Each wafer cleaner has four of these, 160 a year, to spread the pull of a cover hinge's two M5 hexagon screws over PP, under the deck or on a bar inside the cover, in mist of water, dilute ammonia and peroxide at up to 60 C. From midway between them the screws stand at x = ±15, each in a steel sleeve 7 outside that ends 0.1 below the plastic's face and must stop the plate; the bar leaves 8 in front of the screws' line, 7 behind it and 29.5 to its end. If someone tugs the locked cover's middle grip, the lock, 162 off the middle, holds 1,000 N, and hinges 300 apart resist the twist with 1,000 × 162 / 300 = 540 N; under the deck the leaf pries on its own edge, 25 from the pin and 10 from the screws, but the bar ends short of that edge, so there it pries on the bar's front edge, 23 from the pin and 8 from the screws, and the pair takes 540 × 23 / 8 = 1,550 N.

Screw heads alone would sink into the plastic. A head 8 across flats covers 55 mm², of which the sleeve's hole takes 38, so 775 N would press on 17 mm²: 46 MPa, above the roughly 30 at which PP yields. A plate of 46 × 13 bears on about 510 mm² and brings that down to 1,550 / 510 = 3.0 MPa.

Its width of 13 leaves 0.5 to the wall behind and 1.5 at the bar's front edge. The holes are 5.5, which passes M5 but is less than the sleeve's 7, so the plate lands on steel once the plastic is squeezed by 0.1.

It is 4 thick. Spread over its length, the load is 34 N/mm and bends it most midway between the screws: 34 × (30² / 8 - 8² / 2) = 2,740 N mm, over 13 × 4² / 6 = 35 mm³, or 78 MPa. 304 stainless carries that and stands the mist. The flat shape needs only a laser cut, and tumbling to take off the sharp edges, which hands can reach inside the cover.

CAD program (CadQuery, mm):

```python
"""Hinge plate."""

import cadquery as cq

HINGE_HOLES = (-15, 15)
HINGE_PLATE = (46, 13, 3, 4)  # spreads the pull of a leaf's screws over the plastic: length, width, corners, thickness
METRIC = {2: (0.4, 2.4, 3.8, 1.5, 4, 1.6), 3: (0.5, 3.4, 5.5, 2.5, 5.5, 2.4), 4: (0.7, 4.5, 7, 3, 7, 3.2), 5: (0.8, 5.5, 8.5, 4, 8, 4.7),
          6: (1, 6.6, 10, 5, 10, 5.2), 8: (1.25, 9, 13, 6, 13, 6.8)}

length, width, corners, thickness = HINGE_PLATE

result = (
    cq.Workplane("XY")
    .box(length, width, thickness, centered=(True, True, False))
    .edges("|Z")
    .fillet(corners)
    .faces(">Z")
    .workplane(origin=(0, 0, thickness))
    .pushPoints([(x, 0) for x in HINGE_HOLES])
    .hole(METRIC[5][1])
)
```
